- Holds a replaceable spray tip on a drone's nozzle. The farmer changes tips by hand in the field.
- Datum: the mouth of the nozzle's spigot.
- Spigot: male thread M18 × 1.5, 16 mm long.
- On the mouth lies a rubber washer, 16 mm outside, pressed to 1.2 mm. On that sits the tip: a flange 15 mm across and 2 mm thick, then a 12 mm round body that must stick out.
- Pressure: up to 3.5 bar behind the tip.
- A second nozzle, with its own cap, is close by. Twelve millimetres behind the mouth, its body is 30 mm from this one's axis. The two axes cross at 72°, 34 mm behind both mouths.
- Wet gloves, chemicals, sun.
- 2,400 a year. The mould can't unscrew a thread.

The cap is a small nut with a floor. Pressure on the 16 mm washer pushes with 0.35 × 201 = 70 N. The floor holds the tip's flange between the 12.2 mm hole and 15 mm, about 60 mm², so roughly 1.2 MPa: light work for plastic. I choose acetal because it takes a clean thread, runs easily on another plastic and hardly swells in water. It must be a UV-stabilised grade, as plain acetal chalks and cracks in the sun.

It is moulded over a tapered core, and the M18 × 1.5 thread is turned afterwards. The threaded bore is 15 mm deep, which holds the flange and washer and still leaves nearly 12 mm on the spigot. The floor is 3 mm.

Two wings, 31 mm from tip to tip, give gloved fingers a lever. They sweep 15.5 mm round the axis, clear of the next cap's body and of its wings. The cap's own mouth lies 22.2 mm from where the axes cross, and there the plane midway between the nozzles is only 22.2 × tan 36° = 16.1 mm from the axis. Wings of 34 mm that point at each other would overlap by 1.4 mm, and a screwed cap stops where it will, so one could jam before it seals. At 31 mm there is 1 mm left between them. The body tapers from 24 to 22.8 mm, for draft.

The model, in CadQuery:

```python
"""Nozzle cap. z = 0 is the cap's own mouth, and z runs toward its floor; the spigot's mouth lies at z = 11.8."""

import cadquery as cq

BRANCH_D = 18
NOZZLE_PITCH, TIP_FLANGE = 1.5, 2


def thread_bore(d, pitch, depth, threaded, z=0):
    """A thread's bore, to be cut upward from z; before threading it is the tapered hole that the mould's core leaves."""
    start_d = d if threaded else d - pitch
    end_d = d if threaded else d - pitch - depth / 40
    return (
        cq.Workplane("XZ")
        .polyline([(0, z), (start_d / 2, z), (end_d / 2, z + depth), (0, z + depth)])
        .close()
        .revolve()
    )


NOZZLE_CAP_THREAD = 13
threaded = True

floor = NOZZLE_CAP_THREAD + TIP_FLANGE

# wings, short enough to pass those of the next cap
wings = cq.Workplane("XY").slot2D(31, 3.4).extrude(floor - 1, taper=2)

cap = (
    cq.Workplane("XZ")
    .polyline([(0, 0), (12, 0), (11.4, floor + 3), (0, floor + 3)])
    .close()
    .revolve()
    .edges(">Z")
    .fillet(2.5)
    .union(wings)
    .cut(thread_bore(BRANCH_D, NOZZLE_PITCH, floor, threaded))
    .faces("<Z")
    .workplane(origin=(0, 0, 0))
    .hole(2 * 6.1)
)

result = cap
```
